A dryer's timer needs a front that closes its box, hangs it on the console and earths it. The console is 0.9 mm steel sheet, free to be pierced; the timer must go on from behind without loose fasteners, stay put, come off for service and take one earthing screw, and the knob's 100 N push reaches the console through this front. Measured in mm from the knob axis, the box's rim runs from −34.9 to 34.9 across and from −41.2 to 34 in height; two lugs stand 0.5 mm above it to locate this front, one from −17.8 to −10.7 across and 32.7 to 33.9 in height, the other from 10.7 to 22.1 and −41.1 to −40; a 9 mm hub turns at (0, 0) and puts 80 N sideways on its bearing, a 3.5 mm gear pivot turns at (−8.6, −28.7), an M3 screw arrives from behind at (17.3, 30) and must find its thread here, and a countersunk screw with a 5.6 mm head enters from the front at (0, −36.6). Yearly need: 300,000.

Earthing and hooks call for metal, and the volume for a progressive die, so this is one blank of 0.91 mm galvanised steel.

Two hooks, 100.5 mm over their ends, go through slots and twist over the sheet. They are centred 4 mm below the knob, so its push puts about 54 N on the upper and 46 N on the lower, to be tested. The hooks are stepped 2.8 mm forward, which leaves 1.89 mm beneath. Two dimples take 1.3 mm of that, so a 0.9 mm sheet is gripped 0.3 mm tight. One corner of each hook is turned up 30° to lead the sheet in. An arm at the lower corner ends in a bent tip that springs into a hole and stops the twist from undoing; its 4 mm hole takes the earthing screw.

The hub runs in a drawn collar with 1 mm of straight bore: 80 / (9 × 1) ≈ 9 MPa. The M3 screw rolls four turns of thread in a collar sunk in a recess, clear of the console.

CAD program (FreeCAD, mm):

```python
"""Front plate. Z = 0 is the middle of the sheet; stock is what stands beyond the outline before it is trimmed."""

from math import cos, radians, sin, sqrt, tan
import FreeCAD as App
import Part
from FreeCAD import Vector

PLATE_T, PLATE_W, PLATE_R = 0.91, 70, 0.8
PLATE_MID, PLATE_H = -4, 84.5
SHOULDER_Y = 34
TOP_NOTCH, LOW_NOTCH = (-18, 32.5), (22.3, -39.8)
HOOK_W, HOOK_NECK, HOOK_RISE = 13.4, 8, 2.8
HOOK_ROOT, HOOK_FROM, HOOK_TO = 41.5, 44, 50.25
HOOK_CORNER, HOOK_LEAD = (4, 8), 30  # the crease runs out past the leading edge, so that all of that is turned up
HOOKS = (0, 180)
STOP_X, STOP_Y = (8, 10.5), 42.75
ARM_X, ARM_Y, ARM_END, ARM_HOLE_Y, ARM_HOLE_D = 26, -56.5, 29.5, -49.5, 4
TIP_W, TIP_H, TIP_ROOT = 1.6, 2, ARM_Y + PLATE_R
DIMPLE_X, DIMPLE_D, DIMPLE_H = 24, 5.4, 1.3
COLLAR_D, COLLAR_H = 9.2, 1.5
RECESS_AT, RECESS_R, RECESS_DEEP = (17.3, 30), 3.9, 2.6
RECESS_REACH = RECESS_R + RECESS_DEEP + 2
NUT_D = 4.5
NUT_H = 1.1
NUT_BORE = 2.7
SCREW_AT = (0, -36.6)
SCREW_HEAD = 5.6
CLEAR_D = 3.2
SINK_DEEP = 0.7
BOX_BOTTOM = -41.2
PLAY = 0.2
MODULE, PINION_TEETH, GEAR_TEETH = 0.8, 10, 65
PIVOT_X, PIVOT_D = -8.6, 3.5
PIVOT_AT = (PIVOT_X, -sqrt((MODULE * (PINION_TEETH + GEAR_TEETH) / 2) ** 2 - PIVOT_X**2))

X, Y, Z = Vector(1, 0, 0), Vector(0, 1, 0), Vector(0, 0, 1)
XZ = App.Rotation(X, Z, -Y)
YZ = App.Rotation(Y, Z, X)


def polar(r, angle):
    return r * cos(radians(angle)), r * sin(radians(angle))


def rounded(corners, rotation=App.Rotation(), origin=Vector()):
    """A face from corners (x, y) or (x, y, radius), anticlockwise."""
    points = [Vector(c[0], c[1], 0) for c in corners]
    bends = []
    for i, (p, corner) in enumerate(zip(points, corners)):
        r = corner[2] if len(corner) == 3 else 0
        if r:
            a = (points[i - 1] - p).normalize()
            b = (points[(i + 1) % len(points)] - p).normalize()
            half = a.getAngle(b) / 2
            start, end = p + a * (r / tan(half)), p + b * (r / tan(half))
            mid = p + (a + b).normalize() * (r / sin(half) - r)
            bends.append((start, mid, end))
        else:
            bends.append((p,))
    edges = []
    for i, bend in enumerate(bends):
        edges.append(Part.LineSegment(bends[i - 1][-1], bend[0]).toShape())
        if len(bend) == 3:
            edges.append(Part.Arc(*bend).toShape())
    face = Part.Face(Part.Wire(edges))
    face.Placement = App.Placement(origin, rotation)
    return face


def strip(path, t, r):
    """The section of a sheet t thick whose middle follows path, with bends of inside radius r."""
    points = [Vector(x, y, 0) for x, y in path]
    runs = [(b - a).normalize() for a, b in zip(points, points[1:])]
    normals = [Vector(-d.y, d.x, 0) for d in runs]
    sides = []
    for side in (-t / 2, t / 2):
        first, last = points[0] + normals[0] * side, points[-1] + normals[-1] * side
        corners = [(first.x, first.y)]
        for p, a, b in zip(points[1:], normals, normals[1:]):
            q = p + (a + b) * (side / (1 + a.dot(b)))
            corners.append((q.x, q.y, r if a.cross(b).z * side > 0 else r + t))
        sides.append(corners + [(last.x, last.y)])
    return sides[0] + sides[1][::-1]


def plate_outline():
    """The flat of the plate, without the hooks and the arm's tip."""
    side, edge, relief = PLATE_W / 2, PLATE_H / 2, 1
    seat = [(HOOK_W / 2 + 1.5 * relief, edge, 0.5), (HOOK_W / 2 + relief / 2, HOOK_ROOT, 0.5), (-STOP_X[0] + 0.5, HOOK_ROOT, 0.5), (-STOP_X[0], STOP_Y, 0.6), (-STOP_X[1], STOP_Y, 0.8)]
    tip = TIP_W / 2 + relief
    return [
        (side, PLATE_MID + edge, 2.2),
        *[(x, PLATE_MID + y, r) for x, y, r in seat],
        (-STOP_X[1], TOP_NOTCH[1], 0.5), (*TOP_NOTCH, 0.5), (TOP_NOTCH[0], SHOULDER_Y, 0.5),
        (-side, SHOULDER_Y, 2), (-side, PLATE_MID - edge, 2),
        *[(-x, PLATE_MID - y, r) for x, y, r in seat],
        (STOP_X[1], LOW_NOTCH[1], 0.5), (*LOW_NOTCH, 1), (LOW_NOTCH[0], ARM_Y, 1),
        (ARM_X - tip - 0.4, ARM_Y, 0.5), (ARM_X - tip + 0.2, TIP_ROOT, 0.5), (ARM_X + tip - 0.2, TIP_ROOT, 0.5), (ARM_X + tip + 0.4, ARM_Y, 0.5),
        (ARM_END, ARM_Y, 0.6), (side, BOX_BOTTOM, 2),
    ]


def plate_form(path, r, angle=360):
    """A round form: path runs (radius, height) along the middle of the sheet."""
    return rounded(strip(path, PLATE_T, r), XZ).revolve(Vector(), -Z, angle)


def hook_head(stock):
    """The upper hook's head, seen from the front."""
    half, neck, low, top = HOOK_W / 2 + stock, HOOK_W / 2 - HOOK_NECK - stock, HOOK_FROM - stock, HOOK_TO + stock
    return [(-half, low, 0.6), (neck, low), (neck, HOOK_FROM + 0.5), (half, HOOK_FROM + 0.5), (half, top, 1), (-half, top, 1.5)]


def plate_hook(stock):
    """The upper hook: a stepped neck, and a head with one corner turned up as a lead-in."""
    step, half = (HOOK_ROOT + HOOK_FROM) / 2, HOOK_W / 2
    origin = Vector(-half, HOOK_TO - HOOK_CORNER[1], HOOK_RISE)
    crease = Vector(*HOOK_CORNER, 0).normalize()
    across = App.Rotation(Z.cross(crease), Z, crease)
    bent = strip([(-HOOK_W, 0), (0, 0), polar(half, HOOK_LEAD)], PLATE_T, PLATE_R)
    head = rounded(bent, across, origin - crease * (2 * HOOK_W)).extrude(crease * (4 * HOOK_W))
    head = head.common(rounded(hook_head(stock)).extrude(Z * HOOK_W))
    stepped = strip([(HOOK_ROOT - 1, 0), (step - 0.5, 0), (step + 0.5, HOOK_RISE), (HOOK_FROM + 1, HOOK_RISE)], PLATE_T, PLATE_R)
    neck = rounded(stepped, YZ, Vector(half - HOOK_NECK - stock, 0, 0)).extrude(X * (HOOK_NECK + 2 * stock))
    return head.fuse(neck)


def plate_recess(stock):
    """The U-shaped recess, open toward +Y."""
    path = [(0, -RECESS_DEEP), (RECESS_R, -RECESS_DEEP), (RECESS_REACH - 1.6, 0), (RECESS_REACH, 0)]
    section = strip([(-x, z) for x, z in path[:0:-1]] + path[1:], PLATE_T, PLATE_R)
    channel = rounded(section, XZ).extrude(Y * (PLATE_MID + PLATE_H / 2 + stock - RECESS_AT[1]))
    return plate_form(path, PLATE_R, 180).fuse(channel)


stock = 0

t, dimple, collar, sink = PLATE_T, DIMPLE_D / 2, (COLLAR_D + PLATE_T) / 2, SCREW_HEAD / 2 + 0.2
forms = [
    ((0, 0), collar + 2, plate_form([(collar + 2, 0), (collar, 0), (collar, COLLAR_H + t / 2)], 0.5)),
    (SCREW_AT, sink + 0.8, plate_form([(sink + 0.8, 0), (sink, 0), (sink - SINK_DEEP, -SINK_DEEP), (CLEAR_D / 2, -SINK_DEEP)], 0.3)),
    *[((x, 0), dimple + 1, plate_form([(0, DIMPLE_H), (dimple - DIMPLE_H, DIMPLE_H), (dimple, 0), (dimple + 1, 0)], 1.5)) for x in (-DIMPLE_X, DIMPLE_X)],
]
holes = [(at, r) for at, r, _ in forms] + [((ARM_X, ARM_HOLE_Y), ARM_HOLE_D / 2), (PIVOT_AT, (PIVOT_D + PLAY) / 2)]

outline = rounded(plate_outline(), origin=Vector(0, 0, -t / 2))
if stock:
    outline = outline.makeOffset2D(stock)
plate = outline.extrude(Z * t)
for at, r in holes:
    plate = plate.cut(Part.makeCylinder(r, 2 * t, Vector(*at, -t)))
plate = plate.cut(Part.makeCylinder(RECESS_REACH, 2 * t, Vector(*RECESS_AT, -t)))
plate = plate.cut(Part.makeBox(2 * RECESS_REACH, 20, 2 * t, Vector(RECESS_AT[0] - RECESS_REACH, RECESS_AT[1], -t)))

for at, _, form in forms:
    plate = plate.fuse(form.translated(Vector(*at, 0)))
plate = plate.fuse(plate_recess(stock).translated(Vector(*RECESS_AT, 0)))

# Collar in which the through screw rolls four turns of thread
plate = plate.fuse(Part.makeCylinder(NUT_D / 2, NUT_H + t / 2, Vector(*RECESS_AT, -RECESS_DEEP)))
plate = plate.cut(Part.makeCylinder(NUT_BORE / 2, 2 * RECESS_DEEP, Vector(*RECESS_AT, -2 * RECESS_DEEP)))

hook = plate_hook(stock)
for turn in HOOKS:
    plate = plate.fuse(hook.rotated(Vector(), Z, turn).translated(Vector(0, PLATE_MID, 0)))

# The arm's tip drops into the console and stops the timer from twisting back
tip = strip([(ARM_Y + 2, 0), (ARM_Y - t / 2, 0), (ARM_Y - t / 2, TIP_H + t / 2)], t, PLATE_R)
plate = plate.fuse(rounded(tip, YZ, Vector(ARM_X - TIP_W / 2 - stock, 0, 0)).extrude(X * (TIP_W + 2 * stock)))

result = plate.removeSplitter()
Part.show(result)
```
